Background: a bimetal coil in a thermometer's probe turns a shaft. This piece closes the probe's tip and anchors the coil's lower end. Datum: the tube's lower end face, heights upward into the tube.

- Tube: stainless, 5 mm outside, 4.4 mm bore. The joint must be smoke-tight and permanent.
- Coil: 3 mm bore, pitch 1.25 mm, ribbon 1 mm wide, lower edge starting at 1.0 mm. Its end is fixed here, centred; the rest opens freely when hot.
- Shaft: 1.2 mm, its foot hanging at 1.4 mm. It may not rub in use. While the pointer is pressed on, the foot goes down 0.4 mm and must land on something solid, with up to 85 N.
- At most 2 mm may stand out below the tube.
- Tongs knock the tip with 50 N; the air reaches 427 °C.
- 100,000 needed each year.

Cold heading suits a small stepped pin at 100,000 a year: two blows from stainless 304 wire, no chips, no undercuts. The same steel as the tube makes a sound weld.

A head 5 mm across and 1 mm thick meets the tube's end flush, with a 0.3 mm chamfer at the tip. Above it a nose of 4.3 mm, 1 mm long, centres the plug in the bore with 0.05 mm a side, and its top is where the coil starts.

The post is 2.95 mm across, a slip fit in the coil, and 2.5 mm long, or two pitches. That gives the ribbon's end something to lie on and be welded to.

The second blow sinks a hollow 1.6 mm wide down to the post's root, 1.0 mm above the datum. The shaft's foot has 0.2 mm of room a side there and lands after 0.4 mm. At 85 N it presses with 75 MPa.

The part in CadQuery (millimetres):

```python
"""Plug, tip down. Its tip is at z = 0, so the tube's lower end face, the brief's datum, is at z = 1."""

import cadquery as cq

STEM_D = 5
STEM_WALL = 0.3
STEM_BORE = STEM_D - 2 * STEM_WALL
CHAMFER = 0.3
HELIX_BORE, HELIX_PITCH = 3, 1.25  # leaves room in the stem for the hot coil, which opens away from its welds
PILOT_D, PILOT_L = HELIX_BORE - 0.05, 2 * HELIX_PITCH  # the post, a slip fit in the coil and two pitches long
PLUG_HEAD, PLUG_NOSE, NOSE_D = 1, 1, STEM_BORE - 0.1  # its nose enters the tube
PLUG_HOLLOW = 1.6  # steadies the shaft's foot

plug = cq.Workplane("XY").circle(STEM_D / 2).extrude(PLUG_HEAD).faces("<Z").edges().chamfer(CHAMFER)
for d, length in ((NOSE_D, PLUG_NOSE), (PILOT_D, PILOT_L)):
    plug = (
        plug.faces(">Z").workplane()
        .circle(d / 2).extrude(length)
        .faces(">Z").edges().chamfer(CHAMFER)
    )
plug = plug.faces(">Z").workplane().hole(PLUG_HOLLOW, PILOT_L)

result = plug
```
